- A glass lifter has two folding support legs. This part stands on each leg, holds the spring plunger that locks it, and meets the end stops.
- Datum: the leg's hinge axis and the leg's centreline. The leg is a 40 mm square steel tube, so its top face is 20 mm above the centreline.
- Plunger: M20 × 1.5 body, 12 mm pin with 12 mm stroke. Its axis lies 39 mm above the centreline and points at the hinge axis.
- The pin enters notches in a fixed 8 mm quadrant of 50 mm radius. The notch floors are at 38 mm.
- End stops: two fixed faces, each 17 mm to the side of the leg's centreline when the leg is fully out or folded. They reach out to 66 mm from the hinge and, like the quadrant, lie 35 to 43 mm above the centreline.
- Load: a 300 N knock at the roller, 420 mm from the hinge.
- 400 a year, used outdoors at times.

Lock and stop can share one small plate. I laser-cut it from 10 mm S355, tap it M20 × 1.5 and weld it upright on the leg. Ten millimetres gives the plunger over six turns of thread.

It is 34 mm wide, so its edges meet the stop faces 17 mm off centre just as the pin lines up with a notch. The inner face stands 52 mm from the hinge, 2 mm clear of the quadrant, and the pin then reaches 10 mm into the notch.

The thread's centre is 19 mm above the tube. At 37 mm high, the plate keeps 8 mm of steel over the thread and 7 mm beside it. The knock puts 300 × 420 / 45 = 2.8 kN on the pin. At the weld that bends the 10 × 34 mm foot with about 28 MPa. The pin bears 12 mm inside the plate's middle, so it also twists the foot, by 34 N·m. That gives 36 MPa of shear, and the direct shear adds 12. Together they make an equivalent stress of about 84 MPa, a quarter of the steel's yield. The top corners are rounded to 8 mm.

CAD program (CadQuery, mm):

```python
"""Latch tab, drawn flat.

The origin is the middle of the foot's inner edge: on the leg's top face, 20 mm above the centreline and 52 mm from the hinge axis.
x runs across the leg, y up from it, and z along it, away from the hinge.
"""

import cadquery as cq

LUG_T, CHEEK_T = 10, 8
PLUNGER_THREAD = 20
ARM_TUBE = (40, 40, 3, 6)  # the leg: width, height, wall, corner radius
LEG_LUG_Z = 35
TAB_W = 34
TAB_H = 37

tab = (
    cq.Workplane("XY")
    .box(TAB_W, TAB_H, LUG_T, centered=(True, False, False))
    .edges("|Z and >Y")
    .fillet(8)
    .cut(
        cq.Workplane("XY")
        .center(0, LEG_LUG_Z + (CHEEK_T - ARM_TUBE[1]) / 2)
        .circle(PLUNGER_THREAD / 2)
        .extrude(LUG_T)
    )
)

result = tab
```
